Bottom half of a keyboard computer's housing; 100,000 a year, indoors. Datum: x from the middle, y rearward, z up from the desk; underside z 3.

The top half joins at z = 11.5 + 0.052y, 375 wide at y 8.5, 384 at y 237. From x −153.5 to 153.5 its front stands 1.2 mm proud. Its bosses for 2.9 mm screws end at (±165,19), (0,17), z 12.5, and (±175,217), (−60,217), z 48.

Main board, underside z 11, on 2.9 mm screws: (−110/18/146,71), (−18/104,166), (−135,160), (−74/−20,203), (43/166,185), (118,205), (169,80/137). Likewise a 3.6 W heat plate needing air: (−164,92/198). Cartridges push the board with 50 N.

Rear plugs, z 22.6: 18 mm at x −35/100, 12 at −110, 10 at −8; 10 at −131, z 19.1; 44×15 at 142, z 20.6. Trimmer access at −88; 19.2×13 snap-in switch at −155. Right side: 33×16 hoods at y 116.5/157.5, z 18.9. Sockets face y 225 and x 175; the barrels at x −110 and −8 and the 4 mm trimmer reach out to y 233, the joystick shells to x 181.

The piece has to hold the board and frame every plug, so I put all the port windows in it and none in the top half. Position then doesn't depend on the seam. It is injection-moulded ABS with 2.4 mm walls, and two slides in the mould form the port bays.

The bay walls' outer faces stand at y 228.5 and x 184.5, in front of the sockets' faces. Plug bodies must therefore enter the windows, which I make 19 mm for the 18 mm plugs and 34 × 17 mm for the joystick hoods.

Board bosses are 6 mm across with a 2.3 mm pilot. Even if one took the whole 50 N, it would see 50 / 24 = 2 MPa. The case screws run up inside hollow posts, which keeps the tall rear ones free of thick lumps.

A lip 1.5 mm high locates the top half with 0.15 mm of play. Fifteen floor slots, 24 × 2 mm, let air in at the heat plate's inner edge.

The model, in CadQuery:

```python
"""Lower case."""

import math
import cadquery as cq

WIDTH, FRONT_WIDTH, FRONT_Y, DEPTH, FRONT_BOW, REAR_BOW = 384, 375, 3, 239, 5.5, 2
CORNER_R, BOTTOM_R = 6, 5
WALL, DRAFT = 2.4, 1
FLOOR_Z = 3
SEAM_Z, SEAM_TILT = 11.5, 3
LEAN_UP, LEAN_REAR, LEAN_DOWN = 4.5, 7, 20
PANEL_RAISE, PANEL_HALF, REST_HALF, PANEL_REAR, PANEL_SHOULDER = 1.2, 178, 153.5, 159.5, 47.5
LIP_IN, LIP_H, LIP_PLAY = 1.45, 1.5, 0.15
REAR_BAY = (cq.Plane((0, 228.5, 0), (1, 0, 0), (0, 0, 1)), 336, 36, LEAN_REAR)
JOY_Y, JOY_PITCH = 137, 41
RIGHT_BAY = (cq.Plane((184.5, JOY_Y, 0), (0, -1, 0), (0, 0, 1)), 82, 30, LEAN_UP)
BAYS = (REAR_BAY, RIGHT_BAY)
BAY_WALL = WALL + 0.3
BAY_ROOF = 2
JOY_WINDOW, DIN_WINDOW = (34, 17, 1), 19  # pass a DE-9 plug's hood of up to 33 x 16 and an 18 mm DIN plug
AIR_AT, AIR_SLOT, AIR_PITCH, AIR_COUNT = (-153, 155), (24, 2), 5, 15
PILOT, CLEAR, BOSS_D, POST_D, POST_TOP = 2.3, 3.4, 6, 10, 2.2
POSTS = [(-165, 19, 12.5), (0, 17, 12.5), (165, 19, 12.5), (-175, 217, 48), (-60, 217, 48), (175, 217, 48)]
SLOT_Y = 185
SLOT_XS = (-18, 104)
SLOT_MID = sum(SLOT_XS) / 2
BOARD_Z = 11
BOARD_T = 1.6
BOARD_TOP = BOARD_Z + BOARD_T
BOARD_RIGHT = 175
SHIELD_FRONT = 77
SHIELD_REAR = 160
SHIELD_SCREWS = [(x, SHIELD_FRONT - 6) for x in (-110, 18, 146)] + [(x, SHIELD_REAR + 6) for x in SLOT_XS]
BRACKET_SCREW = (BOARD_RIGHT - 6, JOY_Y)
BOARD_SCREWS = [(-135, 160), (-74, 203), (SLOT_MID, SLOT_Y), (-20, 203), (118, 205), (166, SLOT_Y), (169, 80)]
HEAT_SCREWS = [(-164, 92), (-164, 198)]
SWITCH_X = -155
SWITCH_Z = 22.5
SWITCH_WINDOW = (19.2, 13)
INLET_H = 6.5
INLET_WINDOW = 11.5
PORT_H, RF_X, TRIM_X, DSUB_H = 10, -10, 12, 6.3
SEAM = cq.Workplane(origin=(0, 0, SEAM_Z)).transformed(rotate=(SEAM_TILT, 0, 0)).plane
SOCKETS = {"Printer socket": 142, "Tape socket": 100, "Ground terminal": -8,
           "Video socket": -35, "Modulator": -100, "Adaptor inlet": -131}  # places along the rear


def corner(inset, corner_r, rear):
    """Start, middle and end of a right-hand corner's arc, from the bowed edge to the side."""
    front_end = cq.Vector(FRONT_WIDTH / 2, FRONT_Y + FRONT_BOW)
    rear_end = cq.Vector(WIDTH / 2, DEPTH - REAR_BOW)
    along = (rear_end - front_end).normalized()
    out = cq.Vector(along.y, -along.x)
    if rear:
        sign, half, bow, y = 1, WIDTH / 2, REAR_BOW, DEPTH
    else:
        sign, half, bow, y = -1, FRONT_WIDTH / 2, FRONT_BOW, FRONT_Y
    bow_r = (half**2 + bow**2) / (2 * bow)
    bow_centre = cq.Vector(0, y - sign * bow_r)
    reach = inset + corner_r
    across = (front_end - bow_centre).dot(out) - reach
    centre = bow_centre + out * across + along * (sign * math.sqrt((bow_r - reach) ** 2 - across**2))
    to_bow = (centre - bow_centre).normalized()
    return [(centre + way.normalized() * corner_r).toTuple()[:2] for way in (to_bow, to_bow + out, out)]


def plan(inset, corner_r, height=0):
    """The case's outline at the seam, with rounded corners."""
    front = corner(inset, corner_r, False)
    rear = corner(inset, corner_r, True)
    left_front = [(-x, y) for x, y in front]
    left_rear = [(-x, y) for x, y in rear]
    return (
        cq.Workplane(SEAM).workplane(offset=height)
        .moveTo(*left_front[0])
        .threePointArc((0, FRONT_Y + inset), front[0])
        .threePointArc(front[1], front[2])
        .lineTo(*rear[2])
        .threePointArc(rear[1], rear[0])
        .threePointArc((0, DEPTH - inset), left_rear[0])
        .threePointArc(left_rear[1], left_rear[2])
        .lineTo(*left_front[2])
        .threePointArc(left_front[1], left_front[0])
        .close()
        .val()
    )


def above(z):
    """All the room above a level."""
    return cq.Workplane(origin=(0, 0, z)).box(600, 600, 100, centered=(True, True, False))


def hood(inset, lean):
    """The plain body above the seam, inset from the outside."""
    sections = [plan(inset + rise * math.tan(math.radians(lean)), CORNER_R - inset, rise) for rise in (0, 30)]
    return cq.Workplane(obj=cq.Solid.makeLoft(sections, True))


def tray(inset):
    """The plain body below the seam."""
    sections = [plan(inset + depth * math.tan(math.radians(LEAN_DOWN)), CORNER_R - inset, -depth) for depth in (0, 30)]
    return (
        cq.Workplane(obj=cq.Solid.makeLoft(sections, True))
        .intersect(above(FLOOR_Z + inset))
        .faces("<Z").edges().fillet(BOTTOM_R - inset)
    )


def panel():
    """Prism of the raised keyboard panel and palm rest."""
    right = [(REST_HALF, -20), (REST_HALF, PANEL_SHOULDER - 2), (PANEL_HALF, PANEL_SHOULDER + 2), (PANEL_HALF, PANEL_REAR)]
    return (
        cq.Workplane()
        .polyline(right + [(-x, y) for x, y in right[::-1]]).close()
        .extrude(70)
        .edges("|Z").fillet(4)
    )


def bay(at, length, top, wall=0):
    """The room in front of a bay's wall or, with a wall, that room and the wall round it."""
    outline = (
        cq.Workplane(at)
        .polyline([(-length / 2, 0), (length / 2, 0), (length / 2 + 10, 40), (-length / 2 - 10, 40)])
        .close()
    )
    if wall:
        outline = outline.offset2D(wall, "intersection")
    over = (
        cq.Workplane(at)
        .transformed(rotate=(DRAFT, 0, 0), offset=(0, 0, top))
        .box(2 * length, 100, 10, centered=(True, True, False))
    )
    return outline.extrude(top + 1, taper=DRAFT if wall else 0).cut(over)


def bay_windows(which):
    """Port windows; each is as large as the plug that goes in."""
    port_z = BOARD_TOP + PORT_H
    depth = WALL + 0.5
    face = cq.Workplane(which[0]).transformed(rotate=(90, 0, 0)).plane
    if which is RIGHT_BAY:
        width, height, r = JOY_WINDOW
        return (
            cq.Workplane(face)
            .pushPoints([(x, BOARD_TOP + DSUB_H) for x in (-JOY_PITCH / 2, JOY_PITCH / 2)])
            .rect(width, height)
            .extrude(depth)
            .edges("|X").fillet(r)
        )
    printer = (
        cq.Workplane(face)
        .pushPoints([(SOCKETS["Printer socket"], port_z - 2)]).rect(45, 16)
        .extrude(depth)
        .edges("|Y").fillet(2)
    )
    others = (
        cq.Workplane(face)
        .pushPoints([(SOCKETS["Tape socket"], port_z), (SOCKETS["Video socket"], port_z)]).circle(DIN_WINDOW / 2)
        .pushPoints([(SOCKETS["Ground terminal"], port_z)]).circle(11 / 2)
        .pushPoints([(SOCKETS["Modulator"] + RF_X, port_z)]).circle(13 / 2)
        .pushPoints([(SOCKETS["Modulator"] + TRIM_X, port_z)]).circle(7 / 2)
        .pushPoints([(SOCKETS["Adaptor inlet"], BOARD_TOP + INLET_H)]).circle(INLET_WINDOW / 2)
        .pushPoints([(SWITCH_X, SWITCH_Z)]).rect(*SWITCH_WINDOW)
        .extrude(depth)
    )
    return others.union(printer)


floor = FLOOR_Z + WALL
bosses = SHIELD_SCREWS + BOARD_SCREWS + [BRACKET_SCREW] + HEAT_SCREWS
lip_up = cq.Vector(0, 0, LIP_H)

p = tray(0).union(tray(-PANEL_RAISE).intersect(panel()).intersect(above(FLOOR_Z))).cut(tray(WALL))
p = p.union(cq.Workplane(obj=cq.Solid.extrudeLinear(
    plan(LIP_IN, CORNER_R - LIP_IN), [plan(WALL, CORNER_R - WALL)], lip_up)))

# Each bay has a wall, two cheeks and a roof, which close on the inside of the upper case
lip_level = cq.Workplane(obj=cq.Solid.extrudeLinear(plan(WALL - 0.5, CORNER_R - WALL), [], lip_up))
for at, length, top, lean in BAYS:
    wall = bay(at, length, top + BAY_ROOF, BAY_WALL)
    behind = (
        cq.Workplane(at)
        .transformed(offset=(0, -5, floor))
        .box(2 * length, 10, top, centered=(True, True, False))
    )
    for limit in (tray(WALL / 2), lip_level, hood(WALL + LIP_PLAY, lean), behind):
        p = p.union(wall.intersect(limit))
    p = p.cut(bay(at, length, top))
for which in BAYS:
    p = p.cut(bay_windows(which))

for x, y, top in POSTS:
    lean = (top - FLOOR_Z) * math.tan(math.radians(DRAFT))
    base = cq.Vector(x, y, FLOOR_Z)
    p = (
        p.union(cq.Workplane(obj=cq.Solid.makeCone(
            POST_D / 2 + lean, POST_D / 2, top - FLOOR_Z - WALL / 2, cq.Vector(x, y, FLOOR_Z + WALL / 2))))
        .cut(cq.Workplane(obj=cq.Solid.makeCone(3.2 + lean, 3.2, top - FLOOR_Z - POST_TOP, base)))
        .cut(cq.Workplane(obj=cq.Solid.makeCylinder(CLEAR / 2, top, base)))
    )

boss = cq.Solid.makeCone(BOSS_D / 2 + 0.1, BOSS_D / 2, BOARD_Z - floor, cq.Vector(0, 0, floor))
p = p.union(cq.Workplane().pushPoints(bosses).eachpoint(lambda loc: boss.moved(loc)))
p = p.cut(
    cq.Workplane(origin=(0, 0, FLOOR_Z + 1))
    .pushPoints(bosses).circle(PILOT / 2)
    .extrude(BOARD_Z - FLOOR_Z - 1)
)

# Air inlet under the heat plate's inner edge
p = p.cut(
    cq.Workplane(origin=(*AIR_AT, FLOOR_Z))
    .rarray(1, AIR_PITCH, 1, AIR_COUNT)
    .slot2D(*AIR_SLOT)
    .extrude(WALL)
)

result = p
```
